The middle shelf of a workshop cart is a thin pan on a frame of two long rails and two end members. Design the end member, which joins the shelf to the cart's legs. Datum: middle of its length, on its outer face, at the pan's underside.

- Support the pan's end edge, which is flat for 20 mm inward.
- The rails are channels 29 mm high, open towards each other, with flanges 15 mm wide. Their backs are at y = ±198.1, their upper flanges touch the pan, and their ends butt against this part from inside.
- One M6 bolt goes to each leg at y = ±187, 18 mm below the pan. A spacer 18 mm across bears on the outer face there.
- Worst load at one leg: 230 N, with tools heaped at that corner and a full sludge bin drawn out to the front.
- Damp, mildly alkaline splashes.
- 8,000 pieces a year.

An angle does both jobs: a 15 mm flange lies under the pan's edge, and a 29 mm web faces the legs. The web is as deep as the rails, so they can be welded to it over most of their height. It also gives the 18 mm spacer a full seat, which ends 2 mm above the web's lower edge.

The rails' upper flanges need the same level as this flange. So the flange, with the top 3.6 mm of the web, is cut away for 16 mm at each end. That clears the 15 mm rail flanges by 1 mm, and the pan lies flat on all four members.

The piece is 396 mm long, in 1.21 mm DC01. At 8,000 a year it is blanked from coil with its two 6.6 mm holes, then bent once. Powder coating follows when the shelf has been welded.

At a bolt, 230 N over 6 x 1.21 mm gives a bearing stress of 32 MPa, so this gauge is ample.

The part in FreeCAD (millimetres):

```python
"""Shelf end."""

import math

import FreeCAD as App
import Part
from FreeCAD import Vector

GA18 = 1.21
M6_HOLE = 6.6
TUBE = 22.225
LEG_Y = 187
OUTER_Y = LEG_Y + TUBE / 2
SHELF_Z = 438
SHELF_BOLT_Z = 420
RAIL_H, RAIL_FLANGE = 29, 15
SIDES = (-1, 1)


def fold(t, length):
    """Folded sheet, run out evenly to both sides; the inside radius is one thickness."""
    y = -length / 2
    bend = -2 * t  # centre of the bend, in x and z

    def arc(radius):
        mid = bend + radius * math.sqrt(0.5)
        return Part.Arc(
            Vector(bend, y, bend + radius),
            Vector(mid, y, mid),
            Vector(bend + radius, y, bend),
        ).toShape()

    flange = Part.makePolygon([
        Vector(bend, y, 0),
        Vector(-RAIL_FLANGE, y, 0),
        Vector(-RAIL_FLANGE, y, -t),
        Vector(bend, y, -t),
    ])
    web = Part.makePolygon([
        Vector(-t, y, bend),
        Vector(-t, y, -RAIL_H),
        Vector(0, y, -RAIL_H),
        Vector(0, y, bend),
    ])
    section = Part.Face(Part.Wire(flange.Edges + [arc(t)] + web.Edges + [arc(2 * t)]))
    return section.extrude(Vector(0, length, 0))


end = fold(GA18, 2 * OUTER_Y)
cuts = []
for s in SIDES:
    # clears the rails' flanges
    cuts.append(Part.makeBox(
        RAIL_FLANGE, 2 * (RAIL_FLANGE + 1), 6 * GA18,
        Vector(-RAIL_FLANGE, s * OUTER_Y - (RAIL_FLANGE + 1), -3 * GA18),
    ))
    cuts.append(Part.makeCylinder(
        M6_HOLE / 2, RAIL_FLANGE,
        Vector(-RAIL_FLANGE, s * LEG_Y, SHELF_BOLT_Z - SHELF_Z), Vector(1, 0, 0),
    ))

result = end.cut(cuts).removeSplitter()
Part.show(result)
```
